- Drives a robot's steering rack; turns 128 degrees each way.
- Datum: its end at the servo.
- Two 25 x 42 x 9 mm ball bearings carry it, at 0 to 9 and at 40 to 49 mm. It is fitted through their 42 mm housing bore.
- The rack is a 22 mm round bar with module 1.5 and 20-degree teeth, which are 16 mm wide at the pitch line. Its pitch line is 16.5 mm from the pinion's axis, and its middle is at 27 mm.
- The servo's 16 mm shaft, with a 5 mm key, enters from the datum and ends at 44 mm. It carries a magnet, which a sensor 12 mm across reads from the far end.
- Peak torque: 50 N m, with frequent reversals.
- Greased and enclosed. 200 a year.

A pitch radius of 16.5 mm at module 1.5 means 22 teeth. At its peak a tooth carries 50 / 0.0165 = 3.0 kN. The pinion's face is 20 mm wide, but the round rack meets it over only 16 mm at the pitch line. On that width the force makes about 380 MPa at the root, so the pinion is 16MnCr5, hobbed and case-hardened.

Teeth and journals are one piece, 49 mm long. The bearings take the tooth force on both sides, and the servo's shaft carries only torque. The tips measure 36 mm and pass the 42 mm bore. Shoulders of 28 mm set the bearings' places.

The 16 mm bore and its keyway run right through. That suits broaching, and it leaves the far end open for the sensor. The cost is a thin spot: at the keyway's corners the journals have only 1.9 mm of wall. The bearing rings surround them there.

The model, in CadQuery:

```python
"""Steering pinion. It runs in two bearings of its own, so the servo's shaft takes only the torque."""

import math
import cadquery as cq

B61905 = (25, 42, 9)
STILL_FIT = 0.02
HOUSING_BACK = 31
PILOT_DEPTH = 4
PINION_NOSE = 22
MODULE_1 = 1.5
PINION_TEETH = 22
BACKLASH = 0.08
PINION_W = 20
PINION_BORE = 16
KEY = {5: (18, 3, 2.3), 6: (18, 3.5, 2.8), 8: (20, 4, 3.3)}  # DIN 6885 by width: a usual length, depth in the shaft, depth in the hub
STEERING_PINION_FROM = PILOT_DEPTH - HOUSING_BACK
LENGTH = PINION_NOSE - STEERING_PINION_FROM
SHOULDER = 28
EDGE = 0.5


def polar(radius, angle):
    return radius * math.cos(math.radians(angle)), radius * math.sin(math.radians(angle))


def gear_outline(module, teeth, thinner=BACKLASH, tip=1.0, root=1.25):
    """Involute teeth of 20 degrees, the first on +x."""
    pitch_r = module * teeth / 2
    base_r, tip_r, root_r = pitch_r * math.cos(math.radians(20)), pitch_r + tip * module, pitch_r - root * module
    involute = lambda r: math.degrees(math.tan(math.acos(min(base_r / r, 1))) - math.acos(min(base_r / r, 1)))
    half = lambda r: 90 / teeth - math.degrees(thinner / 2 / pitch_r) + involute(pitch_r) - involute(r)
    low = max(base_r, root_r + 0.25 * module)
    mid = (low + tip_r) / 2
    foot = half(low) + math.degrees(0.15 * module / root_r)
    outline = cq.Workplane("XY").moveTo(*polar(root_r, -foot))
    for k in range(teeth):
        spot = lambda r, a: polar(r, 360 * k / teeth + a)
        outline = (
            outline.lineTo(*spot(low, -half(low)))
            .threePointArc(spot(mid, -half(mid)), spot(tip_r, -half(tip_r)))
            .threePointArc(spot(tip_r, 0), spot(tip_r, half(tip_r)))
            .threePointArc(spot(mid, half(mid)), spot(low, half(low)))
            .lineTo(*spot(root_r, foot))
            .threePointArc(spot(root_r, 180 / teeth), spot(root_r, 360 / teeth - foot))
        )
    return outline.close()


shoulder = (
    cq.Workplane("XY", origin=(0, 0, B61905[2]))
    .circle(SHOULDER / 2)
    .extrude(LENGTH - 2 * B61905[2])
    .edges("%CIRCLE")
    .chamfer(EDGE)
)

gear = (
    cq.Workplane("XY", origin=(0, 0, -STEERING_PINION_FROM - PINION_W / 2))
    .circle(MODULE_1 * (PINION_TEETH + 2) / 2)
    .extrude(PINION_W)
    .edges("%CIRCLE")
    .chamfer(EDGE)
    .intersect(gear_outline(MODULE_1, PINION_TEETH, tip=1.1).extrude(LENGTH))
)

bore = cq.Workplane("XY").circle(PINION_BORE / 2).extrude(LENGTH)
keyway = cq.Workplane("XY").box(PINION_BORE / 2 + KEY[5][2], 5, LENGTH, centered=(False, True, False))

result = (
    cq.Workplane("XY")
    .circle((B61905[0] - STILL_FIT) / 2)
    .extrude(LENGTH)
    .union(shoulder)
    .union(gear)
    .cut(bore)
    .faces("<Z or >Z")
    .edges()
    .chamfer(EDGE)
    .cut(keyway)
)
```
